The inlet of a cryopump is covered by a louver at 77 K: a centre dome with conical rings round it. It stops room-temperature radiation and lets gas through. This job is the innermost ring. Here r is the radius and z the height into the pump, in mm.

- Dome inside it: 45° cone with its upper face on r = z + 1, rim at z = 15, 16.6 mm greatest radius.
- Next ring outside: 45° cone with its upper face on r = z + 26.4, inner edge at r = 25.4.
- Seen along the axis, the ring must overlap each neighbour by at least 3 mm. The gas slots on both sides should be equal, and about 8 mm wide.
- Four radial ribs hold it from above, in slots 1 mm wide that lie at 45° and end just past z = 15.
- Radiation from below: 450 W/m² on a black surface.
- High vacuum, bake at 80 °C.
- 300 a year. Press tools are ruled out.

Two neighbours at 45° leave one sensible place for the ring: parallel to them and halfway between, with its upper face on r = z + 13.7. The slots are then 12.7 × 0.707 − 0.8 = 8.2 mm wide on both sides.

Its inner edge is at 12.7 mm radius and its rim reaches 29.3 mm. That overlaps the dome and the next ring by 3.9 mm each, so no ray parallel to the axis gets between them.

I make it from 0.8 mm OFHC copper, which carries heat round to the ribs and leaves 0.1 mm on each side in their slots for silver braze. It is spun over a turned former, since an open cone needs no press tool. A narrow flat lip runs round the inner edge. The bend between lip and cone has a 1.6 mm radius, twice the sheet's thickness, which spinning asks for.

Black, the ring would absorb up to 0.0022 m² × 450 = 1 W. It is therefore nickel plated, after brazing, so that the joints are covered too.

The part in build123d (millimetres):

```python
"""Louver ring A."""

from math import cos, radians, sin
from build123d import *

LOUVER_PITCH = 12.7
LOUVER_H = 15
LOUVER_LIP = 1
SHEET_T = 0.8
POST_R = 85.5
POST_D = 7.5


def polar(r, angle):
    return r * cos(radians(angle)), r * sin(radians(angle))


def circle_of(pcd, count, start=0):
    return [polar(pcd / 2, start + 360 * k / count) for k in range(count)]


POSTS = circle_of(2 * POST_R, 4)
DOWN = (Align.CENTER, Align.CENTER, Align.MAX)


def holes(plane, places, d, depth):
    """Holes into the piece in hand, from a plane that looks out of it."""
    with Locations(*[plane.location * Pos(*place) for place in places]):
        Cylinder(d / 2, depth, align=DOWN, mode=Mode.SUBTRACT)


def level(z):
    return Plane.XY.offset(z)


def mandrel(corners, radius):
    with BuildLine() as line:
        FilletPolyline(*corners, radius=radius)
    return line.wire()


def spun(line, t):
    """Sheet of thickness t on the outside of a mandrel."""
    with BuildPart() as piece:
        with BuildSketch(Plane.XZ):
            make_face(line.offset_2d(t, side=Side.RIGHT).edges())
        revolve(axis=Axis.Z)
    return piece.part


BLADE = LOUVER_LIP + LOUVER_H
RING_LINES = [mandrel([(k * LOUVER_PITCH + r, z) for r, z in ((0, 0), (LOUVER_LIP, 0), (BLADE, LOUVER_H))], 2 * SHEET_T) for k in range(1, 7)]
number = 1

with BuildPart() as ring:
    add(spun(RING_LINES[number - 1], SHEET_T))
    if number == len(RING_LINES):
        holes(level(LOUVER_H), POSTS, POST_D + 0.1, LOUVER_H)

result = ring.part
```
